This piece joins a robot's rear leg to the roof frame. The leg, a 40 mm round steel tube raked 12° backward, meets its centre from below. Above lies a track plate with M8 threads in two rows, 76 mm apart front to rear and pitched at 25 mm sideways, so that the leg can be moved to suit the crop rows. If the caster catches, 648 Nm of fore-and-aft bending passes through the joint. The caster's pin closes the tube's lower end. Production is 24 pieces a year, for outdoor use.

Four M8 screws carry the moment. They stand 76 mm apart front to rear, as the track dictates, and 50 mm apart sideways, two steps of its pitch, which leaves room for the screw heads beside the tube.

The moment pulls one pair with 648/0.076 = 8.5 kN. That pair stands 18 mm from the tube's edge, so an 80 mm wide plate 10 mm thick bends to 8,500 × 18/1,333 = 115 MPa. At 6 mm it would reach 320 MPa, too near the 355 of S355.

The outline is 80 × 100 mm with 8 mm corners. All five holes are 9 mm: four for the screws, and one in the middle that vents the tube. The plate is laser cut, tumbled, welded to the leg and then powder coated.

The model, in CadQuery:

```python
"""Rear flange."""

import cadquery as cq

CLEAR = {3: 3.4, 4: 4.5, 5: 5.5, 6: 6.6, 8: 9, 10: 11}  # ISO 273, medium
REAR_BOLTS = (50, 76)
REAR_FLANGE = (80, 100, 10)

result = (
    cq.Workplane("XY")
    .box(*REAR_FLANGE, centered=(True, True, False))
    .edges("|Z")
    .fillet(8)
    .faces(">Z")
    .workplane(origin=(0, 0, 0))
    .rarray(*REAR_BOLTS, 2, 2)
    .hole(CLEAR[8])
    .faces(">Z")
    .workplane(origin=(0, 0, 0))
    .hole(CLEAR[8])  # the middle hole vents the tube
)
```
